400,000 a year: a lever that swings one leg of a toy spider and passes the motion to the next leg, in reverse.

Datum: the pivot axis at mid-height; angles anticlockwise from the leg's direction.
- Pivot: a fixed post, 3.1 mm at most, between faces 6.25 mm apart.
- Drive: an acetal crank pin, 4 mm across, circles at 1.5 mm radius about a point 10 mm away at 155°. It spans the full height. A second, identical lever, turned over, runs on the same pin.
- Next lever: its pivot is 12 mm away at -78°. Its fork has a 3.8 mm slot in the upper half, from z = 0.2 to 3.
- Leg: PVC, moulded hot round this lever from 7.5 mm outward. Its root is 9.6 mm across and straight to about 17 mm. The foot is up to 129 mm out.

Loads: 2 N at the foot, and 46 N from the next lever's fork. About three strokes a second, dry.

The lever first sits in a mould full of hot PVC and then rubs on acetal. PA6 suits both: it wears well against acetal and stays solid at PVC's moulding heat, where ABS would soften. It is injection moulded.

Two levers share one crank pin, so each keeps its arms in one half of the height. The arms are 2.8 mm thick, below z = -0.2, which leaves 0.4 mm between the two levels when the other lever is turned over.

The crank arm has a slot 4.2 mm wide with 1.8 mm walls. It is long enough for the pin's 3 mm of travel, with 0.3 mm to spare at each end. The link pin stands halfway to the next pivot, at 6 mm, so the motion reverses at nearly the same angle. At 3.6 mm across it sees about 18 MPa from the fork's 46 N.

The blade is 5.4 mm high and tapers from 4.8 to 3.6 mm. PVC locks into its two 1.6 mm holes. At the inner one, 2 N up or down at the foot gives 237 / 13.8 = 17 MPa.

The model, in CadQuery:

```python
"""Middle lever."""

import math
import cadquery as cq

DRAFT = 0.6
LEAD = 0.3
PIVOT_X = 18.0
PIVOT_PITCH = 12.0
CRANK_X = 10.0
CRANK_R = 1.5
FAN = (-38.0, -12.0, 12.0, 38.0)
LEVER_H = 6.0
LEVEL_GAP = 0.4
HUB_D = 5.8
HUB_BORE = 3.2
RUN = 0.2
NECK_W, BLADE_W, BLADE_H, BLADE_L, BLADE_HOLE, BLADE_HOLES = 4.8, 3.6, 5.4, 17.5, 1.6, (10.5, 14.5)
CUFF_R = 7.5
CRANK_PIN_D = 4.0
SLOT_WALL = 1.8
LINK_PIN_D = 3.6
LINK_ARM_W = 5.8
CRANK_ARM = math.hypot(PIVOT_X - CRANK_X, PIVOT_PITCH / 2)
CRANK_BEARING = math.degrees(math.atan2(PIVOT_PITCH / 2, CRANK_X - PIVOT_X))  # from this lever's pivot to the crank; less FAN[1], it is the angle from the leg

PARTING = -LEVEL_GAP / 2


def blade():
    """The end of a lever that its leg is moulded on."""
    edge = [(1.2, -NECK_W / 2), (CUFF_R, -NECK_W / 2), (BLADE_L, -BLADE_W / 2)]
    return (
        cq.Workplane("XY")
        .polyline(edge + [(x, -y) for x, y in reversed(edge)])
        .close()
        .pushPoints([(x, 0) for x in BLADE_HOLES])
        .circle(BLADE_HOLE / 2)
        .extrude(BLADE_H / 2, both=True)
    )


def arm(angle, start, end, width):
    """A round-ended bar on the lower level, from start to end along the angle."""
    return (
        cq.Workplane("XY", origin=(0, 0, PARTING))
        .transformed(rotate=(0, 0, angle))
        .center((start + end) / 2, 0)
        .slot2D(end - start + width, width)
        .extrude(-(LEVER_H - LEVEL_GAP) / 2)
    )


def make_middle_lever():
    to_crank, to_fork, slot = CRANK_BEARING - FAN[1], -90 - FAN[1], CRANK_PIN_D + RUN
    arms = (
        arm(to_crank, 0, CRANK_ARM + CRANK_R + 0.2, slot + 2 * SLOT_WALL)
        .cut(arm(to_crank, CRANK_ARM - CRANK_R - 0.2, CRANK_ARM + CRANK_R + 0.2, slot))
        .union(arm(to_fork, 0, PIVOT_PITCH / 2, LINK_ARM_W))
    )
    hub = (
        cq.Workplane("XY", origin=(0, 0, PARTING))
        .circle(HUB_D / 2)
        .extrude(LEVER_H / 2 - PARTING, taper=DRAFT)
    )
    bore = cq.Workplane("XY").circle(HUB_BORE / 2).extrude(LEVER_H, both=True)
    lever = (
        blade()
        .union(arms)
        .union(hub)
        .cut(bore)
        .edges("%CIRCLE")
        .filter(lambda e: abs(e.radius() - HUB_BORE / 2) < 1e-4)
        .chamfer(LEAD)
    )

    angle = math.radians(to_fork)
    x, y = PIVOT_PITCH / 2 * math.cos(angle), PIVOT_PITCH / 2 * math.sin(angle)
    pin = (
        cq.Workplane("XY", origin=(x, y, PARTING))
        .circle(LINK_PIN_D / 2)
        .extrude(LEVER_H / 2 - 0.1 - PARTING)
        .faces(">Z")
        .edges()
        .chamfer(0.5)
    )
    return lever.union(pin)


result = make_middle_lever()
```
